Each track of a field tractor hangs from an axle housing above it. A stay lower down ties the track frame to the body against side loads. Twenty are needed a year.

Datum: midway between two bolts on the outer face of a lug under the body.
- The lug's face is upright and runs lengthwise. Its two M8 bolts stand 24 mm apart, one above the other.
- The track frame's plate has the same bolt pair, 190 mm further rearward at equal height. Its inner face is parallel, 176 mm outboard.
- The stay lies between these two faces. Clamp plates 26 mm wide and 48 mm high, with 9 mm holes, press it against each.
- The welded neighbours may be 1.5 mm out, lengthwise or in height.
- Wheels turn below; stay above 27 mm under the datum.
- The body's rail runs above; its underside is 27 mm over the datum.
- The load is 900 N across the tractor, either way. The lug and the track frame are both held stiffly lengthwise.
- Mud and stones.

The two faces are parallel but 176 mm apart, so a flat strip with two opposite bends joins them. It is laser-cut from 6 mm S235 and bent at a 9 mm inside radius, one and a half times the thickness.

It is 50 mm wide, which covers the clamp plates and stays 2 mm inside the limit above the wheels and 2 mm under the rail.

The bends lie 37 mm from the bolts. Short flat ends matter, because the side load bends them: 900 N over the 24 mm between clamp plate and bend gives 22 Nm, about 72 MPa in a 50 × 6 section. The slanted middle then works mainly in tension or compression, because the neighbours also hold its ends lengthwise, with about 610 N.

The four holes are 12 mm for M8 bolts. That gives 2 mm of shift each way, more than the welded parts' scatter, and the clamp plates bridge the wide holes. Tumbling breaks the edges before black powder coating.

CAD program (CadQuery, mm):

```python
"""Stay. x runs rearward, y upright and z outboard; the origin is in the middle of the sheet, 3 mm outboard of the datum."""

import math
import cadquery as cq

FRAME_HALF = 500
PYLON_X = 670
STAY, STAY_Y, STAY_END, STAY_BOLTS, STAY_RADIUS = (50, 6), (640, 830), 55, 24, 9
STAY_HOLE = 12
STAY_X = (FRAME_HALF - STAY[1] / 2, PYLON_X - STAY[1] / 2)
STAY_STEP, STAY_SPAN = STAY_X[1] - STAY_X[0], STAY_Y[1] - STAY_Y[0]

width, thickness = STAY
half = thickness / 2
start, end = -18, STAY_SPAN + 18
low_bend, high_bend = STAY_END - 18, STAY_SPAN - STAY_END + 18
miter = half * math.tan(math.atan2(STAY_STEP, high_bend - low_bend) / 2)

# Corners of the sheet at the two bends, in x and z
inner = [(low_bend - miter, half), (high_bend + miter, STAY_STEP - half)]
outer = [(low_bend + miter, -half), (high_bend - miter, STAY_STEP + half)]


def bend_edges(corners):
    a, b = [cq.selectors.NearestToPointSelector((x, 0, z)) for x, z in corners]
    return a + b


result = (
    cq.Workplane("XZ")
    .polyline([
        (start, -half),
        outer[0],
        inner[1],
        (end, STAY_STEP - half),
        (end, STAY_STEP + half),
        outer[1],
        inner[0],
        (start, half),
    ])
    .close()
    .extrude(width / 2, both=True)
    .edges("|Y").edges(bend_edges(inner)).fillet(STAY_RADIUS)
    .edges("|Y").edges(bend_edges(outer)).fillet(STAY_RADIUS + thickness)
    .faces(">Z").workplane(origin=(0, 0, 0))
    .pushPoints([(x, y) for x in (0, STAY_SPAN) for y in (-STAY_BOLTS / 2, STAY_BOLTS / 2)])
    .hole(STAY_HOLE)
)
```
